A laser's housing on a cabinet needs its front wall. The wall stands upright on the deck, inside a folded steel cover that is 550 wide and 179 high outside, 1.52 thick, with an inner bend radius of 1.6. It may be welded to deck and cover.

Four lines, 4 to 7 thick, come through it from the operator's console, which is itself a closed steel box, but with a plastic touch screen and four plastic buttons set in its slope, and a gap of 1 between its rear edge and the cover. They cross the wall between x = 58 and 96 from the middle, 46 to 71 above the deck, and spread out behind it. They must not chafe or be bent at the wall.

The wall keeps dust off the optics and stray laser light in. It bears no load. The number needed is 150 a year.

Stray laser light rules out a plastic wall, and welding asks for the same steel as the cover. It is therefore a flat 1.52 DC01 blank, laser cut and coated together with the frame.

It measures 546 x 177, which leaves 0.5 to the cover at the top and each side. A gap of 0.1 would be easier to weld, but too tight to slide in every time: a folded cover of this width can come out 0.5 narrow, and the wall would then be 0.3 too wide. A gap of 0.5 can still be welded. The weld must run unbroken along the top and both sides, since any open stretch of that gap lets dust in and laser light out. The two upper corners are rounded by 1.6, to lie in the cover's bends.

All four lines share one 70 mm hole at x = 80, 55 above the deck. A rubber grommet in it leaves 66, so each line crosses straight and clear of the edge. One large hole also needs only one grommet. It stays partly open, so the closed console has to catch the light that passes it. The console's steel does, but its plastic screen and buttons may not, and some may leave by the gap of 1 at its rear edge: what gets out at each must be measured on the first cabinet at full laser power. Where it is above the safe limit for the eye, the screen and buttons need a steel back, and the gap needs a steel lip on the console that covers it. The wall needs no folds, since the cover and the deck hold it on all sides.

CAD program (FreeCAD, mm):

```python
"""Hood front, drawn lying flat: x runs from the middle, y up from the deck, and z toward the console."""

import FreeCAD as App
import Part
from FreeCAD import Vector


def sheet(outline, thickness, *holes):
    """A flat plate with round holes (d, x, y)."""
    plate = outline.extrude(Vector(0, 0, thickness))
    for d, x, y in holes:
        plate = plate.cut(Part.makeCylinder(d / 2, thickness + 2, Vector(x, y, -1)))
    return plate


WIDE = 550
DECK_H = 651
CABINET_H = 830
SKIN_T = 1.52
BEND_R = 1.6
HOOD_TALL = CABINET_H - DECK_H
HOOD_WAY = (70, 80, 55)
HOOD_GAP = 0.5  # to the cover, which can come out 0.5 narrow; closed by the weld


def hood_end(*holes):
    half, high = WIDE / 2 - SKIN_T - HOOD_GAP, HOOD_TALL - SKIN_T - HOOD_GAP
    corners = [Vector(-half, 0, 0), Vector(half, 0, 0), Vector(half, high, 0), Vector(-half, high, 0)]
    outline = Part.Face(Part.makePolygon(corners + corners[:1]))
    plate = sheet(outline, SKIN_T, *holes)
    # the two upright edges at the top corners
    bends = [e for e in plate.Edges
             if abs(e.CenterOfMass.y - high) < 1e-3 and abs(e.CenterOfMass.z - SKIN_T / 2) < 1e-3]
    return plate.makeFillet(BEND_R, bends)


result = hood_end(HOOD_WAY)
Part.show(result)
```
